- Rear end of a belt-driven 28 V alternator: holds stator, bearing and one mounting foot, and is battery minus. 20,000 a year.
- Millimetres rearward from the stator's rear face; angles anticlockwise from the foot, seen from behind.
- Stator: 126.92 across, air gap 0.5; four M5 bolts at radius 68, from 45°.
- 6202 bearing (35 × 11), sealed both sides, front face at 15.5: 281 N, 1.5 float, 1.5 O-ring against creep.
- Foot: M12 pivot bolt at radius 87.5, inner face at 32.5.
- In threes, 120° apart (radius/angle/height): phase leads, 5 across the insulating sleeve, 35/24°; thyristors, 12.77 press-fit cans, 31/65°/37.5; M4 heat-sink screws 48/85°/30.5; M4 cover screws 36/95°/50.5; M3 board screws 24/112°/41.5.
- 3 mm thermistor, 6 long, 20.5/185°/37.5; M6 earth lug 59/0°/48.5; cover rim of radius 59 at 30.5, with a flat 51.5 from the axis toward the foot. A 20 shaft spacer turns behind the bearing.
- Cooling air enters from behind, with dust and splashes.

This part lines up a bearing with a stator, carries three sets of screws and takes the thyristors' heat. Die-cast aluminium A380 suits that at 20,000 a year: the bosses come with the shot, and the metal conducts both heat and the return current. Windows and side vents open along the pull, so they need no slides.

The 127 mm stator seat and 35 mm bearing seat are bored in one chucking, because any offset between them eats into the 0.5 mm air gap. The bearing seat runs on 1.5 mm behind the ring, for float. Its 37.4 mm groove squeezes the O-ring by 0.3 mm.

Each thyristor seat is 12.7 mm, 0.07 mm under the can. Fifteen ribs, 18 mm deep, stand inside the 4 mm back wall in the incoming air, one of them under each thyristor. They leave gaps where the phase leads pass. Five air windows pierce the wall; the earth boss takes the sixth place.

The part in CadQuery (millimetres):

```python
"""Rear housing. Z runs rearward along the shaft's axis, with the stator's rear face at z = 65.5; +X points to the foot."""

import cadquery as cq
from math import asin, atan2, copysign, cos, degrees, radians, sin, tan

BODY_R, ROOM_R = 67.5, 62
REAR_RIM = 58
BACK = 96
BACK_WALL = 4
DRAFT, REAR_DRAFT, CORE_DRAFT, STOCK = 1.5, 2, 2.5, 0.5
LEAD_IN, LEAD_IN_ANGLE = 0.5, 30  # at the mouth of every seat
BOLT_R, BOLT_ANGLES, BOLT_HOLE, BOSS_R = 68, (45, 135, 225, 315), 6, 8
BOSS_REAR = 86
SOCKET_ROOM = 13.2
LUG_R = 87.5  # from the shaft to the pivot
FOOT_R, FOOT_HOLE, FOOT_SPREAD, LEG_GROOVE = 13.5, 13, 36, 9.5  # takes an M12 pivot bolt
PAD_H = 1.5
REAR_FOOT, REAR_FOOT_T, PLINTH_ROOT, PLINTH_X = 99.5, 12.5, 55, 69
REAR_PAD = REAR_FOOT - PAD_H
VENT_W = 9
REAR_VENTS = (12, 27), 59, 67, BACK, REAR_DRAFT
RIB_Z, RIB_STEPS = 74, (-20, 0, 20, 40, 60)  # cooling ribs inside the back wall, degrees from each thyristor
EARTH_R, EARTH_TOP = 59, 114  # a cable's lug lies clear above the foot
REAR_BEARING, REAR_BEARING_Z, FLOAT = (15, 35, 11, 21.4), 81, 1.5
REAR_HUB, REAR_FLOOR = REAR_BEARING_Z - 1, REAR_BEARING_Z + REAR_BEARING[2] + FLOAT
O_RING_Z = 86.5
O_GROOVE_D = 37.4
O_GROOVE_W = 2
REAR_LIP_D = 26
STATOR_R = 63.5
STACK_Z = 31.5
STACK = 34
LEAD_R = 35
COVER_R = 59
POST_R, POST_ANGLES, POST_TOP = 36, (95, 215, 335), 116
PHASE_ANGLES, THYRISTOR_STEP, LEAD_STEP = (35, 155, 275), 30, -11
THYRISTOR_ANGLES, LEAD_ANGLES = ([a + step for a in PHASE_ANGLES] for step in (THYRISTOR_STEP, LEAD_STEP))
THYRISTOR_R = 31
CAN_SEAT = 12.7
CAN_H = 8
THYRISTOR_TOP = 103
SENSOR_R = 20.5
SENSOR_ANGLE = THYRISTOR_ANGLES[1]
SENSOR_WELL = 3.3
SENSOR_DEPTH = 6
THYRISTOR_Z = THYRISTOR_TOP - CAN_H
SINK_SCREW_R = 48
SINK_SCREW_ANGLES = (85, 205, 325)
BOARD_Z = 107
BOARD_SCREW_R, BOARD_SCREW_ANGLES = 24, (112, 232, 352)
TAP_DRILL, TAP_RUN_OUT = {3: 2.5, 4: 3.3, 5: 4.2, 6: 5}, 2.5


def polar(r, angle, x=0, y=0):
    return x + r * cos(radians(angle)), y + r * sin(radians(angle))


def slope(angle):
    return tan(radians(angle))


def around(r, angles, z=0):
    """Places on a circle, each with its X pointing outward."""
    return [cq.Location((0, 0, 0), (0, 0, 1), a) * cq.Location((r, 0, z)) for a in angles]


def placed(body, places):
    """Copies of a body, one at each place."""
    return cq.Workplane().newObject([body.val().moved(place) for place in places])


def outline(points, inset=0, plane="XY"):
    """A closed wire through (u, v) corners; (u, v, radius) is a rounded one. Inset moves an anticlockwise one inward."""
    path = cq.Workplane(plane)
    for i, (u, v, *radius) in enumerate(points):
        before, after = points[i - 1], points[(i + 1) % len(points)]
        way_in = degrees(atan2(v - before[1], u - before[0]))
        way_out = degrees(atan2(after[1] - v, after[0] - u))
        half = ((way_out - way_in + 180) % 360 - 180) / 2
        across = way_in + half + 90
        u, v = polar(inset / cos(radians(half)), across, u, v)
        bend = copysign(radius[0], half) - inset if any(radius) else 0  # negative in a hollow corner
        reach = bend * slope(half)
        path = (path.lineTo if i else path.moveTo)(*polar(-reach, way_in, u, v))
        if bend:
            middle = polar(bend / cos(radians(half)) - bend, across, u, v)
            path = path.threePointArc(middle, polar(reach, way_out, u, v))
    return path.close()


def mirrored(half):
    """An outline that is symmetric about X, from the corners of one half; it takes its inset."""
    points = [(x, -y, *radius) for x, y, *radius in half if y] + half[::-1]
    return lambda inset: outline(points, inset)


def turned(*points):
    """The solid of revolution of an (r, z) section."""
    return outline(points, plane="XZ").revolve(360, (0, 0, 0), (0, 1, 0))


def drafted(shape, start, end, angle):
    """The outline, true at z = start, drawn to z = end; it narrows by angle (widens, if negative)."""
    inset = abs(end - start) * slope(angle)
    rims = [shape(by).val().moved(cq.Location((0, 0, z))) for by, z in ((0, start), (inset, end))]
    return cq.Workplane(obj=cq.Solid.makeLoft(rims, True))


def peg(d, start, end, angle, edge=0):
    """A drafted round peg; its far edge is rounded."""
    far = d / 2 - abs(end - start) * slope(angle)
    return turned((0, start), (d / 2, start), (far, end, edge), (0, end))


def seat(d, mouth, floor):
    """A bore from z = mouth to floor, with a lead-in."""
    lead = LEAD_IN / slope(LEAD_IN_ANGLE) * (1 if floor > mouth else -1)
    return turned((0, mouth), (d / 2 + LEAD_IN, mouth), (d / 2, mouth + lead), (d / 2, floor), (0, floor))


def bar(inner, outer, width, corner):
    """A rounded rectangle along X."""
    return mirrored([(inner, width / 2, corner), (outer, width / 2, corner)])


def vee(tip_r, spread, root):
    """A lug's outline: two flanks that pass tip_r from its hole, spread to the body and turn in there."""
    apex = LUG_R + tip_r / sin(radians(spread))
    half = (apex - root) * slope(spread)
    return mirrored([(root - 10, half - 10), (root, half, 4), (apex, 0, tip_r)])


def leg_gap():
    """The opening between a foot's legs."""
    return mirrored([(48, 20.5), (66, 20.5, 3), (77, 12.5, 1), (73.5, 4, 5)])


def boss():
    """A through-bolt's boss, which flares into the body's wall."""
    x, y = polar(BOSS_R + 4, 80, BOLT_R)  # the flare's centre

    def flared(inset):
        crown, flare = BOSS_R - inset, 4 + inset
        end_x, end_y = polar(flare, 190, x, y)
        return (
            cq.Workplane()
            .moveTo(*polar(crown, -80, BOLT_R))
            .threePointArc((BOLT_R + crown, 0), polar(crown, 80, BOLT_R))
            .threePointArc(polar(flare, 225, x, y), (end_x, end_y))
            .lineTo(ROOM_R - 6, end_y)
            .lineTo(ROOM_R - 6, -end_y)
            .lineTo(end_x, -end_y)
            .threePointArc(polar(flare, -225, x, -y), polar(crown, -80, BOLT_R))
            .close()
        )

    side = polar(4, 205, x, y)[1]
    flanks = mirrored([(ROOM_R - 4, side), (BOLT_R + BOSS_R + 4, side)])
    return (
        drafted(flared, REAR_RIM, BOSS_REAR, DRAFT)
        .intersect(drafted(flanks, REAR_RIM, BOSS_REAR, DRAFT))
        .faces(">Z").edges().fillet(1.5)
    )


def inlet_outline(inset):
    """An air inlet: a sector of a ring, with rounded corners."""
    corner, outer, inner = 3 - inset, 55.5 - 3, 43 + 3
    a, b = (19 - degrees(asin(3 / r)) for r in (outer, inner))
    normal = 19 + 90
    return (
        cq.Workplane()
        .moveTo(*polar(outer + corner, -a))
        .threePointArc((outer + corner, 0), polar(outer + corner, a))
        .threePointArc(polar(corner, (a + normal) / 2, *polar(outer, a)), polar(corner, normal, *polar(outer, a)))
        .lineTo(*polar(corner, normal, *polar(inner, b)))
        .threePointArc(polar(corner, (normal + 180 + b) / 2, *polar(inner, b)), polar(inner - corner, b))
        .threePointArc((inner - corner, 0), polar(inner - corner, -b))
        .threePointArc(polar(corner, -(normal + 180 + b) / 2, *polar(inner, -b)), polar(corner, -normal, *polar(inner, -b)))
        .lineTo(*polar(corner, -normal, *polar(outer, -a)))
        .threePointArc(polar(corner, -(a + normal) / 2, *polar(outer, -a)), polar(outer + corner, -a))
        .close()
    )


def side_vents(angles, inner, start, end, angle):
    """Two pairs of vents on each side, open along the pull; their flare rounds the ribs between them."""
    half = [(inner, VENT_W / 2, 0.5), (BODY_R - 2, VENT_W / 2, 3.5), (BODY_R + 1, VENT_W / 2 + 4)]
    vent = drafted(mirrored(half), start, end, -angle)
    return placed(vent, around(0, [side + way * a for side in (90, 270) for way in (-1, 1) for a in angles]))


def leg_groove(side, length, back, floor):
    """Cores out a foot's leg from behind."""
    place = (cq.Location((LUG_R, 0, 0)) * cq.Location((0, 0, 0), (0, 0, 1), 180 - side * FOOT_SPREAD)
             * cq.Location((0, -side * LEG_GROOVE, 0)))
    return placed(drafted(bar(6.5, 6.5 + length, 3.6, 1.5), back, floor, CORE_DRAFT), [place])


def bolt_cores(drill, face, other_face):
    """Tapered pins that core the through-bolts' bosses half way."""
    return placed(peg(drill - 0.3, face, (face + other_face) / 2, CORE_DRAFT), around(BOLT_R, BOLT_ANGLES))


def plinth_step():
    """The room in front of the foot, for the engine's bracket."""
    points = [(PLINTH_X, REAR_RIM), (110, REAR_RIM), (110, REAR_FOOT), (PLINTH_X + 1, REAR_FOOT, 2)]
    return outline(points, plane="XZ").extrude(60, both=True)


def rear_room():
    """The inside of the rear housing, as cast."""
    bore, step, wall = REAR_BEARING[1] / 2 - 0.3, STACK_Z + STACK - STOCK, BACK - BACK_WALL
    floor, lip = REAR_FLOOR - STOCK, REAR_LIP_D / 2 - 0.3
    rib = drafted(bar(18.5, 37.5, 3.4, 1.4), wall, RIB_Z, CORE_DRAFT)
    return (
        turned((0, REAR_RIM), (STATOR_R - 0.3, REAR_RIM), (STATOR_R - 0.6, step), (ROOM_R, step), (ROOM_R - 2.8, wall, 0.5), (22, wall, 1.5),
               (21.5, REAR_HUB, 1), (bore, REAR_HUB), (bore - 0.5, floor), (lip, floor), (lip - 0.3, BACK), (0, BACK))
        .cut(placed(peg(10, wall, wall - 6, 4), around(SINK_SCREW_R, SINK_SCREW_ANGLES)))
        .cut(placed(rib, around(0, [a + turn for a in THYRISTOR_ANGLES for turn in RIB_STEPS])))
        .union(placed(peg(9, wall, BACK, 15), around(LEAD_R, LEAD_ANGLES)))  # funnels for the leads
    )


def rear_foot():
    """The rear foot, drawn through to the rim, where it forms the plinth."""
    top = REAR_FOOT + REAR_FOOT_T
    return (
        drafted(vee(FOOT_R + 1.5, FOOT_SPREAD, PLINTH_ROOT), REAR_RIM, top, DRAFT)
        .faces(">Z").edges().fillet(1.5)
        .cut(plinth_step())
        .cut(drafted(leg_gap(), REAR_RIM, top, -1))
        .cut(peg(2 * COVER_R + 1.5, BACK, top, -DRAFT))
        .union(peg(2 * FOOT_R - 0.5, REAR_FOOT, REAR_PAD - STOCK, DRAFT).translate((LUG_R, 0, 0)))
        .union(peg(2 * FOOT_R - 0.5, REAR_FOOT, top + PAD_H, DRAFT, 0.8).translate((LUG_R, 0, 0)))
        .cut(leg_groove(1, 25, top + PAD_H, REAR_FOOT + 3.5))
        .cut(leg_groove(-1, 25, top + PAD_H, REAR_FOOT + 3.5))
    )


def rear_casting():
    top = REAR_FOOT + REAR_FOOT_T
    housing = (
        peg(2 * BODY_R, REAR_RIM, BACK, REAR_DRAFT, 4.5)
        .cut(side_vents(*REAR_VENTS))
        .union(rear_foot())
        .union(placed(boss(), around(0, BOLT_ANGLES)))
        .cut(placed(peg(SOCKET_ROOM, BOSS_REAR, top, -DRAFT), around(BOLT_R, BOLT_ANGLES)))
    )
    for r, angles, d, z in ((THYRISTOR_R, THYRISTOR_ANGLES, 19.5, THYRISTOR_TOP), (POST_R, POST_ANGLES, 9.2, POST_TOP),
                            (BOARD_SCREW_R, BOARD_SCREW_ANGLES, 7, BOARD_Z), (SENSOR_R, [SENSOR_ANGLE], 9, THYRISTOR_TOP)):
        housing = housing.union(placed(peg(d, BACK, z, DRAFT), around(r, angles)))
    # earth terminal
    housing = (
        housing
        .union(peg(12.5, BACK - BACK_WALL, EARTH_TOP + STOCK, DRAFT).translate((EARTH_R, 0, 0)))
        .cut(peg(TAP_DRILL[6] - 0.3, EARTH_TOP + STOCK, BACK, CORE_DRAFT).translate((EARTH_R, 0, 0)))
    )
    # the room, then the windows and cored holes
    can_core = peg(CAN_SEAT - 0.8, THYRISTOR_TOP, THYRISTOR_Z + STOCK, CORE_DRAFT)
    leg_core = peg(8.4, top, REAR_RIM + 8, DRAFT)
    return (
        housing
        .cut(rear_room())
        .cut(bolt_cores(BOLT_HOLE, REAR_RIM, BOSS_REAR))
        .cut(placed(drafted(inlet_outline, BACK, BACK - BACK_WALL, 5), around(0, range(55, 300, 60))))
        .cut(bolt_cores(BOLT_HOLE, BOSS_REAR, REAR_RIM))
        .cut(placed(leg_core, [cq.Location((60.5, y, 0)) for y in (-29, 29)]))  # they core out the legs' roots
        .cut(placed(can_core, around(THYRISTOR_R, THYRISTOR_ANGLES)))
        .cut(peg(FOOT_HOLE - STOCK, top + PAD_H, REAR_PAD - STOCK, CORE_DRAFT).translate((LUG_R, 0, 0)))
    )


REAR_TAPS = [(around(POST_R, POST_ANGLES, POST_TOP), 4, 10), (around(BOARD_SCREW_R, BOARD_SCREW_ANGLES, BOARD_Z), 3, 8),
             (around(EARTH_R, [0], EARTH_TOP), 6, 12)]  # places, thread, depth


def tapped(d, depth):
    """A blind tapped hole under z = 0, with the drill's run-out and point."""
    core, floor = TAP_DRILL[d] / 2, -depth - TAP_RUN_OUT
    return turned((0, 0), (d / 2, 0), (d / 2, -depth), (core, -depth), (core, floor), (0, floor - core * slope(20)))


housing = (
    rear_casting()
    .cut(seat(2 * STATOR_R, REAR_RIM, STACK_Z + STACK))
    .cut(seat(REAR_BEARING[1], REAR_HUB, REAR_FLOOR))
    .cut(cq.Workplane().circle(REAR_LIP_D / 2).extrude(BACK + 1))
    .cut(cq.Workplane(origin=(0, 0, O_RING_Z)).circle(O_GROOVE_D / 2).extrude(O_GROOVE_W / 2, both=True))
    .cut(placed(seat(CAN_SEAT, THYRISTOR_TOP, THYRISTOR_Z), around(THYRISTOR_R, THYRISTOR_ANGLES)))
    .cut(cq.Workplane(origin=(*polar(SENSOR_R, SENSOR_ANGLE), THYRISTOR_TOP)).circle(SENSOR_WELL / 2).extrude(-SENSOR_DEPTH))
    .cut(cq.Workplane(origin=(EARTH_R, 0, EARTH_TOP)).circle(8).extrude(2))
    .cut(cq.Workplane(origin=(LUG_R, 0, REAR_PAD - 2)).circle(FOOT_R).extrude(2))
)
for r, angles, d in ((LUG_R, [0], FOOT_HOLE), (BOLT_R, BOLT_ANGLES, BOLT_HOLE), (SINK_SCREW_R, SINK_SCREW_ANGLES, 4)):
    housing = housing.cut(cq.Workplane().pushPoints([polar(r, a) for a in angles]).circle(d / 2).extrude(2 * BACK))
for places, d, depth in REAR_TAPS:
    housing = housing.cut(placed(tapped(d, depth), places))

result = housing
```
